A soft tyre filled with water at up to 0.2 bar has to be held and sealed at both ends by a ring inside it.

Stations are in mm outward from the wheel's middle, angles round its axis.
- Tyre: seat of radius 25.1, with a rib behind it at station 33.1. The lip outside is 2.5 thick, has a bore radius of 22.6 and carries a bead 0.8 high, which ends at radius 23.6 to 24.4.
- Flange: inner face at 37.1 up to radius 22.5, and at 40 beyond it. The lip should be squeezed by 0.4 between ring and flange.
- One end is screwed from inside: four M3 screws at 10° and every 90° on, radius 19.9, into the flange.
- The other is screwed from outside: four M3 screws at 55° and every 90° on. Two 3 mm pins at 10° and 190° locate it, and water must pass at 100°, to a relief valve in the flange.
- A 25 mm axle passes through the middle.
- One stock item for both ends, 300 a year. Always in water.

One ring can serve both ends because the two screw patterns lie 45° apart. It has eight holes on radius 19.9: four plain ones of 3.2 mm for the inside screws, and four tapped M3. At the other end the plain holes take the pins and let the water through.

The body is 4 mm thick, which gives the M3 threads 1.3 diameters. Its outside radius of 25.3 grips the tyre's seat by 0.2 mm. To get in, the lip stretches by 12%, and the ring then snaps in front of the rib.

A rim 0.8 mm high runs round the edge. Its top stands at station 37.9, so the lip is left 2.1 mm and is squeezed by 0.4, while the body rests on the flange, metal to metal. The rim's sloping inner side hooks behind the bead, so the pressure can't draw the lip out.

The bore radius of 17.2 clears the axle easily. It is turned from 316, which needs no coating in standing water.

The model, in CadQuery:

```python
"""Tyre ring. One ring serves both ends: plain holes for the screws from inside, or for the guide pins and the relief valve's water; tapped ones for the screws from outside."""

from math import cos, radians, sin
import cadquery as cq


def polar(r, angle):
    """A point in the XY plane; the angle rises from X toward Y."""
    return (r * cos(radians(angle)), r * sin(radians(angle)))


TYRE_END = 40
LIP_T = 2.5
LIP_SQUEEZE = 0.4
BEAD_H = 0.8
BEAD_R = (23.6, 24.4)
RING_RIM = TYRE_END - LIP_T + LIP_SQUEEZE
FLANGE_BOSS = RING_RIM - BEAD_H
RING_BORE_R, RING_R, RING_T, RING_SCREW_R = 17.2, 25.3, 4, 19.9
RING_ANGLES = (10, 100, 190, 280)


def shaft_end(r, z, way, edge=0.3):
    """A chamfered corner: along the round face toward z, then onto the end face. way: +1 at an upper end."""
    return [(r, z - way * edge), (r - edge, z)]


RING_AT = FLANGE_BOSS - RING_T
RING_OUTSIDE = [*shaft_end(RING_R, RING_AT, -1)[::-1], *shaft_end(RING_R, RING_RIM, 1)]
RING_INSIDE = [(BEAD_R[1], RING_RIM), (BEAD_R[0], FLANGE_BOSS), (RING_BORE_R, FLANGE_BOSS), (RING_BORE_R, RING_AT)]

ring = (
    cq.Workplane("XZ")
    .polyline([*RING_OUTSIDE, *RING_INSIDE])
    .close()
    .revolve(360, (0, 0, 0), (0, 1, 0))
)

# plain holes, countersunk, and M3 tapped holes between them
ring = (
    ring.copyWorkplane(cq.Workplane("XY", origin=(0, 0, FLANGE_BOSS)))
    .pushPoints([polar(RING_SCREW_R, angle) for angle in RING_ANGLES])
    .cskHole(3.2, 3.8, 90)
    .pushPoints([polar(RING_SCREW_R, angle + 45) for angle in RING_ANGLES])
    .hole(3)
)

result = ring
```
